Design the middle piece of a short strut that links a servo crank to a rover's leg. An M3 threaded rod, 30 mm long, joins two bought ball ends.

Measured from the upper ball's centre:

- the upper end's shank stops at 15 mm, followed by a 2.4 mm locknut;
- the lower end's shank, 5.5 mm in diameter, starts at 32 mm and runs to 40 mm;
- the lower ball's centre is at 47 mm.

The piece must:

- lock the lower ball end on the rod, so that the length stays as set;
- stiffen the rod between the ends, with 131 N along the strut when a front servo stalls;
- cover the lower shank against grit, yet let the fitter see that it is screwed home.

Forty are made a year.

The barrel screws along the rod like a long nut, from the locknut at 17.4 mm to the end of the lower shank at 40 mm. That makes it 22.6 mm long.

The first 14.6 mm are tapped M3 and grip the rod. The remaining 8 mm are bored to 6 mm, which clears the 5.5 mm shank. The shank's end bears on the floor of this bore, and is locked there by turning the barrel hard against it. A barrel that is round all along would give a spanner no hold and could not be tightened reliably. So it has two flats at the locknut end, 7 mm across and 5 mm long, which leave 2 mm of wall beside the thread.

An outside diameter of 8 mm leaves a 1 mm skirt round the shank and a thick wall round the rod. The skirt hides the joint, so a 2 mm cross hole sits 15.5 mm from the locknut end, at the bore's floor. When the ball end is home, the smooth shank shows there instead of the rod's thread. The hole's edge cuts 0.1 mm into the floor, so that any gap under the shank shows. With the hole 1 mm further along, its edge would lie 0.9 mm past the floor, and a shank that is up to 0.9 mm short, nearly two turns, would look home too.

It is turned from 6061-T6 bar, which cuts clean threads, and its flats are milled. The edges have 0.4 mm chamfers, and the outside is painted yellow.

The part in build123d (millimetres):

```python
"""Strut barrel. It is screwed along the strut's rod and locks the lower ball end, whose shank its skirt covers.

The origin is the middle of its locknut end, 17.4 mm from the upper ball's centre, and z runs toward the lower ball."""

from build123d import *

STRUT = 47
EYE_REACH = 15
NUT_HEIGHT = 2.4
BARREL_D, BARREL_SKIRT, BARREL_BORE = 8, 8, 6
BARREL_FLATS, BARREL_GRIP = 7, 5  # two flats for a spanner at the locknut end: their distance and their length
BARREL_SIGHT, BARREL_SIGHT_AT = 2, 15.5  # a sight hole, through which the ball end's shank shows when it is home; it just cuts the bore's floor
BARREL_LENGTH = STRUT - 2 * EYE_REACH - NUT_HEIGHT + BARREL_SKIRT
BASE = (Align.CENTER, Align.CENTER, Align.MIN)


def facing(point, z_dir, x_dir=None):
    return Plane(origin=point, z_dir=z_dir, x_dir=x_dir or ((0, 1, 0) if z_dir[0] else (1, 0, 0))).location


with BuildPart() as barrel:
    Cylinder(BARREL_D / 2, BARREL_LENGTH, align=BASE)
    chamfer(barrel.edges().filter_by(GeomType.CIRCLE), 0.4)
    with GridLocations(0, BARREL_D + BARREL_FLATS, 1, 2):
        Box(BARREL_D, BARREL_D, BARREL_GRIP, align=BASE, mode=Mode.SUBTRACT)
    with Locations((0, 0, BARREL_LENGTH)):
        CounterBoreHole(3 / 2, BARREL_BORE / 2, BARREL_SKIRT)
    with Locations(facing((0, 0, BARREL_SIGHT_AT), (1, 0, 0))):
        Hole(BARREL_SIGHT / 2)

result = barrel.part
```
